When someone lifts a telescope by its big ring, the 3.7 kg base must not drop off it: this pad, under the base's 5 mm deck, catches the ring's rim from inside and in normal use also presses a foam facing on it. Datum is a 3.6 mm hole in the deck, x away from the ring's centre, z toward the ring: the deck's edge is at x -17, the rim lies between z 14.5 and 17.5 from x -16 to 6.5, the ring's web continues inward at z 17.5, and nuts 6.4 mm across corners pass at x -9.5 up to z 12.1, their screw ends up to z 6.5. The facing, 11 x 16 x 3 mm, is to be squeezed by 1 mm outside the nuts. The pad goes in last, when only the deck's outer side can be reached with a key; 50 a year, in dew.

The catch is a lip from x -22 to -17, so it runs 1 mm inside the rim and touches only when the telescope is lifted. It reaches z 16.8: 2.3 mm of it overlaps the rim's edge, and 0.7 mm is left to the ring's web.

At worst the whole base hangs on it, 3.7 × 9.81 = 36 N. The lip is 5 mm thick and 16 mm wide and stands free above a 5 mm tongue, so the lever is about 10.7 mm and the stress 36 × 10.7 / (16 × 5² / 6) = 5.8 MPa, a little more with its rounded corners. Printed PETG takes that even across its layers.

The full-height part starts at x -5, clear of the nuts, and ends at z 12.5 for the foam.

Because only the deck's outer side can be reached, the thread is in the pad: a brass M3 insert in a 7 mm deep hole, with the screw coming through the deck. The pad prints on its deck face without support.

The model, in FreeCAD:

```python
"""Keeper pad. Hooks inside the rim, so that the base hangs on the ring when the telescope is carried."""

import FreeCAD as App
import Part
from FreeCAD import Vector

SHEET = 5
INSERT_D = 4
INSERT_HOLE = 7
PAD_W = 22
PAD_REACH = (-22, -5, 10)
PAD_H = 12.5
KEEPER_LIP = (5, 16.8)  # reaches down 1 inside the rim
FLIP = App.Placement(Vector(0, 0, 0), App.Rotation(Vector(1, 0, 0), 180))


def rounded_block(start, length, width, height, radius):
    """Block on z = 0 from x = start, centred on y, with rounded upright edges."""
    block = Part.makeBox(length, width, height, Vector(start, -width / 2, 0))
    upright = [e for e in block.Edges if abs(e.Curve.Direction.z) > 0.9]
    return block.makeFillet(radius, upright)


def bores(part, places, d, depth):
    """Flat-bottomed holes in the part, each down its place's z."""
    for place in places:
        hole = Part.makeCylinder(d / 2, depth, Vector(0, 0, -depth))
        part = part.cut(hole.transformed(place.toMatrix()))
    return part


def pad_body(inner):
    """Hangs behind the front deck, z = 0 on it and x outward; the step clears the rim's nuts."""
    _, step, outer = PAD_REACH
    plate = rounded_block(inner, outer - inner, PAD_W, SHEET, 3)
    block = rounded_block(step, outer - step, PAD_W, PAD_H, 3)
    return plate.fuse(block).removeSplitter()


inner, (thickness, depth) = PAD_REACH[0], KEEPER_LIP
lip = rounded_block(inner, thickness, PAD_W - 6, depth, 2)
pad = pad_body(inner).fuse(lip).removeSplitter()
pad = bores(pad, [FLIP], INSERT_D, INSERT_HOLE)

result = pad
Part.show(result)
```
